Hoses from all the suction cups meet in an aluminium block behind the main beam, and something has to hold it there. Take as datum the single M12 thread provided for it in the beam's rear face, which is 80 mm high with the thread at mid-height, and flat for 28 mm above and below it.

The block is 40 mm wide, 40 mm high and 104 mm long, and points straight back. Its near end is 48 mm from the beam's face, and its underside is 20 mm below the thread's axis. Two upright M5 bolts pass through it, 86 mm from the face and 13 mm to either side of the axis, with nuts below. The hose outlets are 128 mm from the face; allow for someone tugging there with 100 N. The thread is welded in, so its place varies slightly. 100 a year, painted.

A shelf on an upright leg does this job, and stock angle has that shape already. At 100 a year I saw a 40 mm slice, as wide as the block, from 100 × 50 × 6 angle in S355 and drill three holes. No bending or welding is needed.

The long leg lies under the block and reaches 100 mm back, 14 mm past the bolts. A 100 N tug at the outlets, 128 mm from the beam, is worst when it pulls upward: the upright leg then bends beside its screw hole, where 26 × 6² / 6 = 156 mm³ takes 12.8 N·m, or 82 MPa.

The hole for the M12 screw is 26 mm above the angle's lower face: 20 mm to the block's underside plus the leg's 6 mm. It is 14 mm wide, and the M5 holes are 6.6 mm, so the block can be set straight although the welded thread is a little off.

The part in build123d (millimetres):

```python
"""Bracket. A slice of angle that carries the manifold.
The origin is on the beam's face, 26 mm below the axis of the M12 thread; +Y points back and +Z up."""

from collections import namedtuple
from build123d import *

Thread = namedtuple("Thread", "d pitch core")
Tube = namedtuple("Tube", "w h wall")  # hollow sections, with corners of twice the wall
M4 = Thread(4, 0.7, 3.3)
M5 = Thread(5, 0.8, 4.2)
M6 = Thread(6, 1, 5)
M12 = Thread(12, 1.75, 10.2)
LOOSE = {M4: 5, M5: 6.6, M6: 7, M12: 14}  # holes that take up the scatter of welding and folding
BEAM = Tube(80, 80, 6)
MANIFOLD = 40
MANIFOLD_Y = 88
MANIFOLD_BOLTS = [(s * 13, 38) for s in (-1, 1)]
BRACKET_REACH, BRACKET_H, BRACKET_T = 100, 50, 6
BRACKET_DROP = MANIFOLD / 2 + BRACKET_T
BRACKET_HOLES = [(x, MANIFOLD_Y + y - BEAM.w / 2) for x, y in MANIFOLD_BOLTS]
X, Y, Z = Vector(1, 0, 0), Vector(0, 1, 0), Vector(0, 0, 1)


def facing(origin, way, side=None):
    """A plane at origin that looks along way."""
    return Plane(origin, side or (Y if abs(Vector(way).X) > 0.5 else X), way)


def rod(d, start, end, on=Plane.XY, mode=Mode.ADD):
    with BuildSketch(on.offset(start)) as circle:
        Circle(d / 2)
    extrude(circle.sketch, end - start, mode=mode)


def bore(d, start, end, on=Plane.XY):
    rod(d, start, end, on, Mode.SUBTRACT)


def holes(d, places, start, end):
    for place in places:
        bore(d, start, end, facing(place, Z))


with BuildPart() as bracket:
    with BuildSketch(Plane.YZ):
        Rectangle(BRACKET_REACH, BRACKET_T, align=Align.MIN)
        Rectangle(BRACKET_T, BRACKET_H, align=Align.MIN)
    extrude(amount=MANIFOLD / 2, both=True)
    bore(LOOSE[M12], 0, BRACKET_T, facing((0, 0, BRACKET_DROP), Y))
    holes(LOOSE[M5], BRACKET_HOLES, 0, BRACKET_T)

result = bracket.part
```
